The first reduction in our conveyor gear motor needs its large gear. It takes 0.83 Nm from the motor pinion and passes 7.1 Nm to a layshaft, in either direction, dipping into oil.

Positions are from the face of the layshaft's bearing cone, toward the motor:

- Pinion: 9 teeth, normal module 0.6, 35° right-hand, 20° pressure angle, profile shift +0.4; teeth from −0.5 to 7.5 mm. Centre distance 31.5 mm, ratio 77:9.
- Layshaft: 13.98 mm seat, ending at 10 mm; key 5 x 5 x 10 over that length, 2 mm proud.
- An M6 end screw with a 17 mm washer clamps the gear against the cone, and the bearing preload depends on that clamping.
- A fixed bearing boss, 45 mm across, starts 2 mm behind the cone face.

The gear is fitted by hand inside the case. Plan for 20,000 a year.

77 teeth of module 0.6 at 35° left-hand match the pinion. A profile shift of −0.4 cancels the pinion's +0.4 and keeps the 31.5 mm centre distance. The teeth are 7 mm wide, 0.5 mm inside the pinion's at each end, so a small axial error costs no contact.

The tooth force is 7.1 Nm / 28.2 mm = 252 N. The wheel is 16MnCr5, turned, broached and hobbed, then case hardened, with its flanks smoothed in a vibrator.

A 25 mm hub stands 3.5 mm out on the motor side, since the boss leaves no room behind. It makes the wheel 10.5 mm long, for two reasons: the 10 mm key is covered, and the shaft ends 0.5 mm inside the hub. The washer therefore presses on the wheel and not on the shaft, and the clamping reaches the bearing cones.

The 14 mm bore is ground to slide on with 0.02 mm of play; the screw does the holding.

CAD program (build123d, mm):

```python
"""Helical wheel. z = 0 is where the hub meets the teeth; z runs away from the motor, and the cone's face is at z = 7."""

from math import acos, atan, cos, degrees, pi, radians, sin, tan
from build123d import *

LEAD = 0.4  # 30 degree lead-in at both mouths of the bore
WHEEL = (0.6, 77, -35, -0.4, 20)
BACKLASH = 0.04
WHEEL_WIDTH = 7
WHEEL_HUB = 3.5
WHEEL_HUB_D = 25
WHEEL_BORE = 14


def polar(radius, angle):
    return radius * cos(radians(angle)), radius * sin(radians(angle))


def turned(points):
    """A section of (radius, z) points, revolved about z."""
    with BuildPart() as body:
        with BuildSketch(Plane.XZ):
            Polygon(*points, align=None)
        revolve(axis=Axis.Z)
    return body.part


def lead_in(radius, z, way):
    """The two points of a bore's mouth at z; the bore runs up (1) or down (-1)."""
    return [(radius + LEAD, z), (radius, z + way * LEAD / tan(radians(30)))]


def rod(plane, d, start, end, draft=0):
    """A round along a plane's normal; with draft it narrows toward its end."""
    return plane * turned([(0, start), (d / 2, start), (d / 2 - abs(end - start) * tan(radians(draft)), end), (0, end)])


def radii(gear):
    """Root, pitch and tip radius."""
    module, teeth, helix, shift, _ = gear
    pitch = module * teeth / 2 / cos(radians(helix))
    return pitch + module * (shift - 1.25), pitch, pitch + module * (shift + 1)


def half_tooth(gear, radius):
    """Half the angle that an involute tooth spans at a radius."""
    module, teeth, helix, shift, pressure = gear
    pitch, angle = radii(gear)[1], atan(tan(radians(pressure)) / cos(radians(helix)))
    here = acos(min(1, pitch * cos(angle) / radius))
    return degrees((pi / 2 + 2 * shift * tan(radians(pressure))) / teeth - BACKLASH / 2 / pitch + tan(angle) - angle - tan(here) + here)


def twist(gear):
    """Degrees that the teeth turn in a millimetre."""
    return degrees(tan(radians(gear[2])) / radii(gear)[1])


def toothed(gear, start, width):
    root, _, tip = radii(gear)
    steps = [root + (tip - root) * k / 6 for k in range(7)]
    flanks = [[polar(r, 360 * k / gear[1] + side * half_tooth(gear, r)) for r in steps[::-side]] for k in range(gear[1]) for side in (-1, 1)]
    edges = [e for a, b in zip(flanks, flanks[1:] + flanks[:1]) for e in (Edge.make_spline([Vector(p) for p in a]), Edge.make_line(a[-1], b[0]))]
    return Pos(0, 0, start) * Solid.extrude_linear_with_rotation(Face(Wire(edges)), (0, 0, 0), (0, 0, width), twist(gear) * width)


WHEEL_SLOT = (9.3, 5)


def shaft(outline):
    return turned([(0, outline[0][1]), *outline, (0, outline[-1][1])])


with BuildPart() as wheel:
    add([toothed(WHEEL, 0, WHEEL_WIDTH), rod(Plane.XY, WHEEL_HUB_D, -WHEEL_HUB, 0)])
    add(shaft([*lead_in(WHEEL_BORE / 2, -WHEEL_HUB, 1), *lead_in(WHEEL_BORE / 2, WHEEL_WIDTH, -1)[::-1]]), mode=Mode.SUBTRACT)
    Box(*WHEEL_SLOT, 20, align=(Align.MIN, Align.CENTER, Align.CENTER), mode=Mode.SUBTRACT)

result = wheel.part
```
